- Job: carries a magnetic rotary feedthrough on a vacuum port, and is the closed wall between its inner and outer magnets. 300 a year.
- Datum: flange face; distances run toward the air side.
- Port: CF16, ISO 3669; six M4 x 20 bolts on 27 mm, put in from behind.
- Inside: bearings 13 x 4 mm from 2.5 and 9 x 4 from 69; wave spring 8.6 mm across, 2.5 high, behind the second; spiral ring in a 13.72 x 0.7 groove from 1.9. A 12.5 mm capsule spins from 38.5 to 68.3.
- Outside: bearings of 15 mm bore from 40.5 and 12 mm from 70.5, each 5 wide; 12 x 1 circlip behind. A 14.4 mm bore spins between them.
- Housing: 33 mm bore, seated at 39.5; M3 screws at 36.5, at 60, 180 and 300 degrees.
- For a bake at 250 °C, an M3 x 8 screw must press on the rotor's face at 40, radius 12 to 15.
- Loads: 150 N sideways at 94.3; 1 bar outside.

The wall has to be leak-tight for good, so flange, neck, shoulder and can are turned from one bar of 316L, with no weld.

Both bearing bores are cut from the flange end, 13 mm and then 9 mm, with lead-ins. The can is turned to 14 mm after its bore, which leaves 0.5 mm of wall and 0.25 and 0.2 mm of running gap inside and out.

The neck is 16 mm across to clear the bolt heads. The hand load makes 150 x 86.8 / 227 mm³ = 57 MPa there, against a yield of 170. Between flange and shoulder are 26 mm, enough for a 24 mm long bolt with its head.

The bearing seats outside are 0.02 mm under size, since 316L grows more than bearing steel in a bake. The shoulder has three radial M3 holes, one axial M3 hole for the locking screw, and an index line. The knife edge lies 0.65 mm below the face, where it is protected, and two grooves lead helium to the gasket for leak tests.

CAD program (CadQuery, mm):

```python
"""Body."""

import math
import cadquery as cq

EDGE, LEAD = 0.4, 0.2  # chamfers on outer edges and on seats
RAMP = math.tan(math.radians(30))  # slope of lead-ins
PLAY = 0.04
SHAFT_FRONT = (7, 13, 4)
SHAFT_REAR = (4, 9, 4)
ROTOR_FRONT = (15, 24, 5)  # 6802
ROTOR_REAR = (12, 21, 5)  # 6801
FLANGE_D, FLANGE_T = 34, 7.5
BOLT_D, BOLT_CIRCLE, BOLTS = 4.4, 27, 6
RECESS_D, RECESS_Z = 21.4, 1.2
KNIFE_D, KNIFE_Z, KNIFE_ANGLE, KNIFE_FOOT_D = 18.3, 0.65, 20, 17.7
LEAK_W, LEAK_DEEP = 1.5, 0.6  # grooves for helium testing
NECK_D, NECK_R = 16, 0.8
SHOULDER_D, SHOULDER_Z, SHOULDER_T = 33, 33.5, 6
LOCK_AT, LOCK_CIRCLE = -135, 27  # M3: a housing screw put in here locks the rotor for a bake
RADIAL_AT = (60, 180, 300)  # housing screws
RADIAL_DEEP = 7.5
FRONT_SCREW_Z = SHOULDER_Z + SHOULDER_T / 2
ABUT_D, ABUT_Z, FRONT_SEAT_Z = 17, 40.4, 40.5  # the front bearing floats clear of its abutment
CAN_D, REAR_SEAT_Z, BODY_L = 14, 70.5, 78
CAN_SEATS = ROTOR_FRONT[0] - PLAY / 2, ROTOR_REAR[0] - PLAY / 2  # the play closes at 250 C
CLIP_D = 11.5
CLIP_W = 1.1
CLIP_Z = REAR_SEAT_Z + ROTOR_REAR[2]
BORE_D, BORE_Z = SHAFT_FRONT[1], 69  # H7
REAM, REAM_SHORT = 0.2, 0.5  # a blind bore ends at its drill's size
RING_Z = 1.9
RING_D = 13.72
RING_W = 0.7
WAVE_H = 2.5
WAVE_Z = BORE_Z + SHAFT_REAR[2]
BORES = (BORE_D, BORE_D - REAM, BORE_Z), (SHAFT_REAR[1], SHAFT_REAR[1] - REAM, WAVE_Z + WAVE_H)
TICK_W = 0.24
TICK_DEEP = 0.15


def turned(points):
    """A solid turned about Z from its (diameter, height) points."""
    return (
        cq.Workplane("XZ")
        .polyline([(d / 2, z) for d, z in points])
        .close()
        .revolve(360, (0, 0, 0), (0, 1, 0))
    )


def rims(*circles):
    """A filter for the round edges at each (diameter, height)."""
    return lambda e: e.geomType() == "CIRCLE" and any(
        abs(2 * e.radius() - d) < 1e-3 and abs(e.Center().z - z) < 1e-3 for d, z in circles
    )


def polar(r, angle):
    return r * math.cos(math.radians(angle)), r * math.sin(math.radians(angle))


def radial(angle, r, z):
    """A workplane on a round face, its normal pointing outward."""
    return cq.Workplane(cq.Plane(origin=(*polar(r, angle), z), normal=(*polar(1, angle), 0)))


back, spigot = SHOULDER_Z + SHOULDER_T, SHOULDER_D - PLAY
front, rear = CAN_SEATS
seat_end = FRONT_SEAT_Z + ROTOR_FRONT[2]
body = turned([
    (0, 0),
    (FLANGE_D, 0), (FLANGE_D, FLANGE_T),
    (NECK_D, FLANGE_T), (NECK_D, SHOULDER_Z),
    (spigot, SHOULDER_Z), (spigot, back),
    (ABUT_D, back), (ABUT_D, ABUT_Z),
    (front, ABUT_Z), (front, seat_end),
    (CAN_D, seat_end), (CAN_D, REAR_SEAT_Z - EDGE / RAMP),
    (CAN_D - 2 * EDGE, REAR_SEAT_Z),
    (rear, REAR_SEAT_Z), (rear, CLIP_Z),
    (CLIP_D, CLIP_Z), (CLIP_D, CLIP_Z + CLIP_W),
    (rear, CLIP_Z + CLIP_W), (rear, BODY_L),
    (0, BODY_L),
])
body = body.edges().filter(rims((NECK_D, FLANGE_T), (NECK_D, SHOULDER_Z))).fillet(NECK_R)
body = body.edges().filter(rims((FLANGE_D, 0), (FLANGE_D, FLANGE_T), (rear, BODY_L))).chamfer(EDGE)
body = body.edges().filter(rims((spigot, SHOULDER_Z), (spigot, back), (front, seat_end))).chamfer(LEAD)

# gasket recess and knife edge, then the bores
root = (RECESS_D, KNIFE_Z + (RECESS_D - KNIFE_D) / 2 * math.tan(math.radians(KNIFE_ANGLE)))
(bore, bore_drilled, bore_floor), (wave, wave_drilled, wave_floor) = BORES
body = body.cut(turned([
    (0, 0),
    (RECESS_D, 0), root, (KNIFE_D, KNIFE_Z), (KNIFE_FOOT_D, RECESS_Z),
    (bore + 2 * LEAD, RECESS_Z), (bore, RECESS_Z + LEAD / RAMP),
    (bore, RING_Z), (RING_D, RING_Z), (RING_D, RING_Z + RING_W), (bore, RING_Z + RING_W),
    (bore, bore_floor - REAM_SHORT), (bore_drilled, bore_floor - REAM_SHORT), (bore_drilled, bore_floor),
    (wave + 2 * EDGE, bore_floor), (wave, bore_floor + EDGE),
    (wave, wave_floor - REAM_SHORT), (wave_drilled, wave_floor - REAM_SHORT), (wave_drilled, wave_floor),
    (0, wave_floor),
]))

body = body.cut(
    cq.Workplane("XY").polarArray(BOLT_CIRCLE / 2, 0, 360, BOLTS).circle(BOLT_D / 2).extrude(FLANGE_T)
)
body = body.cut(cq.Workplane("XY").rect(LEAK_W, FLANGE_D).extrude(LEAK_DEEP))
body = body.cut(
    cq.Workplane("XY", origin=(0, 0, SHOULDER_Z))
    .moveTo(*polar(LOCK_CIRCLE / 2, LOCK_AT))
    .circle(3 / 2)
    .extrude(SHOULDER_T)
)
for angle in RADIAL_AT:
    body = body.cut(radial(angle, SHOULDER_D / 2, FRONT_SCREW_Z).circle(3 / 2).extrude(-RADIAL_DEEP))

# index line
body = body.cut(
    cq.Workplane("XY", origin=(0, 0, FRONT_SCREW_Z))
    .polyline([
        (spigot / 2 - TICK_DEEP, 0),
        (spigot / 2 + TICK_DEEP, -TICK_W),
        (spigot / 2 + TICK_DEEP, TICK_W),
    ])
    .close()
    .extrude(SHOULDER_T / 2)
)

result = body
```
